- Keys a coffee grinder's grind dial to its shaft, so that cranking cannot shift the setting. It also points to the setting.
- Datum: top of the dial's steel insert, z = 0, on which the lock rests.
- Shaft: M8 × 1, with flats 5.9 mm apart up to its tip.
- Dial: twelve notches at 30°, open from z = 0 to z = 1.8, 25.4 mm across their ends and 20.6 mm between them. The dial's outer rim is at z = 2.8.
- A cap nut with a flange 17.6 mm across and 2.5 mm high clamps the lock. Undone by four turns, it lets the lock rise 4 mm and no more.
- Fingers must be able to lift the lock while the nut stays on.
- It must hold 0.5 N m between dial and shaft.
- Coffee dust, damp hands. Yearly need: 50,000.

Lifting is the awkward part, because the nut covers the middle. So the teeth rise past the nut's flange as a crown 7.8 mm high, 5 mm above the dial's rim, where fingers can take hold. The nut sits in a well 18 mm across and clamps on a floor 3.8 mm thick.

Nine teeth enter the notches, about 5 N each at 0.5 N m. They reach 1.8 mm deep, so a 4 mm lift frees them with room to spare. Over the other three notches stands a tab 13.4 mm wide. It is only 1.8 mm thick, at the top of the crown, and serves as pointer and finger lift.

Acetal slides well on the steel shaft and moulds to this shape in one shot. The hole has flats 6.1 mm apart, loose enough to lift straight. The teeth have tips rounded in plan, which are kinder to the fingers. Their lower edges are square and give no lead-in, so the dial is turned a little until they drop into the notches, with about 0.2 mm of play.

The part in CadQuery (millimetres):

```python
"""Lock. Its teeth rise round the cap nut's flange as a crown, by which the fingers lift it."""

import cadquery as cq

DRAFT = 0.5
PLAY = 0.1
THREAD_D = 8
FLATS = 6
STEPS = 12
LOCK_D, LOCK_ROOT_D, TOOTH_W, TOOTH_TIP, TAB_W = 25, 20.2, 4.2, 2, 13.4
LOCK_T = 3.8
LOCK_H = 7.8
TAB_T = 1.8
NUT_FLANGE_D = 17.6


def keyhole(height, d=THREAD_D + PLAY, flats=FLATS):
    """A double-D: d across the round, flats across the two flats."""
    return (
        cq.Workplane("XY")
        .circle(d / 2)
        .extrude(height)
        .intersect(cq.Workplane("XY").rect(2 * d, flats).extrude(height))
    )


def lock_teeth(height, count, play):
    """A run of rounded teeth, centred on +y."""
    root, tip, base, land = LOCK_ROOT_D / 2, LOCK_D / 2 + play, TOOTH_W / 2 + play, TOOTH_TIP / 2 + play
    tooth = (
        cq.Workplane("XY")
        .polyline([(root - 0.5, -base), (tip, -land), (tip, land), (root - 0.5, base)])
        .close()
        .extrude(height)
        .edges("|Z")
        .edges(">X")
        .fillet(land)
    )
    teeth = cq.Workplane("XY").circle(root + play).extrude(height)
    for i in range(count):
        angle = 90 + (i - count // 2) * 360 / STEPS
        teeth = teeth.union(tooth.rotate((0, 0, 0), (0, 0, 1), angle))
    return teeth


lock = lock_teeth(LOCK_H, STEPS - 3, 0)

# The tab stands out over three notches, as pointer and finger lift
tab = (
    cq.Workplane("XY", origin=(0, 0, LOCK_H - TAB_T))
    .circle(LOCK_D / 2)
    .extrude(TAB_T)
    .intersect(
        cq.Workplane("XY", origin=(0, -LOCK_D / 2, LOCK_H - TAB_T))
        .rect(TAB_W, LOCK_D)
        .extrude(TAB_T)
    )
)
flange_room = (
    cq.Workplane("XY", origin=(0, 0, LOCK_T))
    .circle(NUT_FLANGE_D / 2 + 2 * PLAY)
    .extrude(LOCK_H, taper=-DRAFT)
)

result = (
    lock.union(tab)
    .cut(flange_room)
    .cut(keyhole(LOCK_T, THREAD_D + 2 * PLAY, FLATS + PLAY))
)
```
